- Bolts one end of a loader's drive shaft to the machine and carries two bearings of a cross joint.
- Datum: joint centre. The machine's flange face lies 41 mm away, square to the shaft axis.
- Machine flange: recess 60.32 mm, 2 mm deep; four 3/8 in bolts at ±30.2 mm across and ±25.8 mm along the direction of the bearing axis, tightened from the joint side with a 9/16 in ring spanner.
- Bearing cups: 27.00 mm across, from 22.8 to 37.3 mm each side of the datum, held outside by graded circlips 1.1 to 1.5 mm thick.
- A cross 66.2 mm over its trunnions must tilt in before the cups.
- The opposite fork has 39 mm eyes, 82 mm over their faces, and swings 20 degrees in every direction.
- Load: 950 Nm for a short time, 18.2 kN on each cup.
- Outdoors, in mud. 20,000 a year.

Nothing is welded here, so I can use 42CrMo4, tempered to about 750 MPa yield, which gives reserve at the edges of the loaded eye bores. At 20,000 a year a drop forging pays. It is struck along the shaft axis, with draft on plate and ears.

The plate is 9 mm thick with a lobe round each bolt and two hollow edges, which saves metal. The bolt seats are sunk 1.2 mm, leaving 7.8 mm under the heads. Each is 22 mm across and cuts into the side of the ear, since the spanner needs that room. The holes are 9.8 mm, and a 60.32 x 1.6 mm spigot does the centring without reaching the bottom of the recess.

Between the ears the floor is a bowl, 35 mm from the joint centre, for the swinging fork. A shallow panel between two ribs lightens each ear.

The eyes are bored to 26.97 mm for a 0.03 mm press fit and grooved 1.6 mm wide for the thickest circlip.

The part in CadQuery (millimetres):

```python
"""Flange yoke."""

from math import cos, radians, sin, sqrt, tan
import cadquery as cq

EYE_D, EYE_FACE, EYE_INSIDE, EYE_RIM = 39, 41, 24, 0.8
CUP_D = 27
EYE_BORE, EYE_CHAMFER = CUP_D - 0.03, 0.5  # 27 P7, tight on the cups of the standard cross
GROOVE_D, GROOVE_WIDTH = 28.4, 1.6  # takes the thickest of the graded circlips
JAW_ANGLE = 4  # the jaws open toward their tips
NOSE_FROM, NOSE_TO, NOSE_RELIEF, NOSE_R = -2, -12, 5.5, 6  # inside each eye's nose, so that the cross tilts in
DRAFT = 5
FACE, PLATE, WEB = 41, 9, 6
BOLT_CIRCLE, BOLT_ANGLE, BOLT_HOLE = 79.38, 40.5, 9.8
SPOT_D, SPOT_DEPTH, SPOT_R = 22, 1.2, 2
SPIGOT_D, SPIGOT_HEIGHT = 60.32, 1.6  # h7
LOBE_R, WAIST_R, BOWL_R, PLATE_R = 9.5, 45, 15, 1
RIB_TOP, JAW_R, ROOT_R, EAR_DRAFT = 38.5, 2.5, 3, 4
PANEL_WIDTH, PANEL_DEPTH, EYE_BOSS = 25, 2.5, 7
BOLT_Y, BOLT_Z = BOLT_CIRCLE / 2 * cos(radians(BOLT_ANGLE)), BOLT_CIRCLE / 2 * sin(radians(BOLT_ANGLE))
PLATE_PARTING = FACE - WEB + 1
SPAN = 74.6  # over the cups
CLIP = 1.3
GROOVE_AT = SPAN / 2 + CLIP - GROOVE_WIDTH  # the circlip bears on the groove's outer wall
LEAN = tan(radians(EAR_DRAFT))


def both_eyes(shape):
    """The shape at the upper eye, and the same at the lower one."""
    return [shape, shape.rotate((0, 0, 0), (1, 0, 0), 180)]


def eye_bores():
    """What is cut from both eyes of a yoke: the seat of the cup and the groove of its circlip."""
    r, groove = EYE_BORE / 2, GROOVE_AT
    bore = (
        cq.Workplane("XZ")
        .polyline([(0, 0), (r, 0), (r, groove), (GROOVE_D / 2, groove), (GROOVE_D / 2, groove + GROOVE_WIDTH), (r, groove + GROOVE_WIDTH),
                   (r, EYE_FACE - EYE_CHAMFER), (r + EYE_CHAMFER, EYE_FACE), (0, EYE_FACE)])
        .close()
        .revolve(360, (0, 0, 0), (0, 1, 0))
    )
    return both_eyes(bore)


def jaws(floor, radius, inside=EYE_INSIDE):
    """The room between the arms of a yoke, seen from the side."""
    opening = tan(radians(JAW_ANGLE))
    jaw = [(x, inside - x * opening + relief) for x, relief in ((-EYE_D, NOSE_RELIEF), (NOSE_TO, NOSE_RELIEF), (NOSE_FROM, 0), (floor, 0))]
    return (
        cq.Workplane("XZ", origin=(0, BOLT_CIRCLE, 0))
        .polyline([(x, -z) for x, z in jaw] + jaw[::-1])
        .close()
        .extrude(2 * BOLT_CIRCLE)
        .edges("|Y")
        .filter(lambda e: NOSE_TO - 1 < e.Center().x < NOSE_FROM + 1)
        .fillet(NOSE_R)
        .faces(">X")
        .edges("|Y")
        .fillet(radius)
    )


def flange_plate(face):
    """The flange, drafted both ways from its parting plane."""
    waist = BOLT_Y + sqrt((WAIST_R + LOBE_R) ** 2 - BOLT_Z ** 2)
    outline = (
        cq.Sketch()
        .rect(2 * waist, 2 * (BOLT_Z + LOBE_R))
        .push([(-waist, 0), (waist, 0)])
        .circle(WAIST_R, mode="s")
        .reset()
        .clean()
        .vertices(">Y or <Y")
        .fillet(LOBE_R)
        .reset()
        .faces()
        .val()
        .outerWire()
    )
    parting = cq.Workplane("YZ", origin=(PLATE_PARTING, 0, 0)).plane.location
    halves = []
    for end in (FACE - PLATE, face):
        height = end - PLATE_PARTING
        drafted = outline.offset2D(-abs(height) * tan(radians(DRAFT)), "intersection")[0]
        half = cq.Solid.makeLoft([outline.moved(parting), drafted.moved(parting * cq.Location((0, 0, height)))])
        halves.append(cq.Workplane(obj=half))
    return halves[0].union(halves[1]).faces("<X").edges().fillet(PLATE_R)


def flange_body(face=FACE):
    """The flange yoke as forged, down to face."""
    bowl = jaws(FACE - WEB, BOWL_R)
    plate = flange_plate(face).cut(bowl)

    nose = cq.Edge.makeCircle(
        EYE_D / 2, cq.Vector(0, 0, -EYE_FACE), cq.Vector(0, 0, 1), 90 + EAR_DRAFT, 270 - EAR_DRAFT
    )
    top = FACE - PLATE + 0.3
    root = EYE_D / 2 / cos(radians(EAR_DRAFT)) + top * LEAN
    foot = [(top, root), (top, root + ROOT_R + 1), (face, root + ROOT_R)]
    foot += [(x, -y) for x, y in reversed(foot)]
    sides = cq.Wire.makePolygon(
        [nose.startPoint(), *[cq.Vector(x, y, -EYE_FACE) for x, y in foot], nose.endPoint()]
    )
    ear = (
        cq.Workplane(obj=cq.Wire.assembleEdges([nose, *sides.Edges()]))
        .toPending()
        .extrude(2 * EYE_FACE)
        .edges(cq.selectors.BoxSelector((top - 1, -root - 1, -1), (top + 1, root + 1, 1)))
        .fillet(ROOT_R)
    )
    rib = [(x, RIB_TOP - x * LEAN) for x in (-EYE_D, face + 1)]
    ribs = (
        cq.Workplane("XZ", origin=(0, EYE_D, 0))
        .polyline(rib + [(x, -z) for x, z in rib[::-1]])
        .close()
        .extrude(2 * EYE_D)
    )
    ear = ear.intersect(ribs).cut(bowl).edges("<X").fillet(JAW_R)

    body = ear.union(plate)
    for side in (1, -1):  # sunk panel between the ribs of each ear
        ends = [
            cq.Sketch()
            .rect(PANEL_WIDTH + 2 * x * LEAN, 4 * PANEL_DEPTH)
            .vertices()
            .fillet(1.6 * PANEL_DEPTH)
            .moved(cq.Location((0, side * (RIB_TOP + PANEL_DEPTH - x * LEAN), x)))
            for x in (0, face + 1)
        ]
        body = body.cut(cq.Workplane("YZ").placeSketch(*ends).loft())
    boss = cq.Workplane("XY", origin=(0, 0, EYE_FACE - EYE_BOSS)).circle(EYE_D / 2).extrude(EYE_BOSS)
    for eye in both_eyes(boss):
        body = body.union(eye)
    return body.edges("<Z or >Z").chamfer(EYE_RIM)


spigot = (
    cq.Workplane("YZ", origin=(FACE, 0, 0))
    .circle(SPIGOT_D / 2)
    .extrude(SPIGOT_HEIGHT)
    .edges(">X")
    .chamfer(EYE_CHAMFER)
)

spot_plane = cq.Workplane("YZ", origin=(FACE - PLATE + SPOT_DEPTH, 0, 0))
holes = spot_plane.rarray(2 * BOLT_Y, 2 * BOLT_Z, 2, 2).circle(BOLT_HOLE / 2).extrude(PLATE)
spots = (
    spot_plane.rarray(2 * BOLT_Y, 2 * BOLT_Z, 2, 2)
    .circle(SPOT_D / 2)
    .extrude(-FACE)
    .edges(">X")
    .fillet(SPOT_R)
)

result = flange_body().union(spigot).cut(holes).cut(spots)
for bore in eye_bores():
    result = result.cut(bore)
```
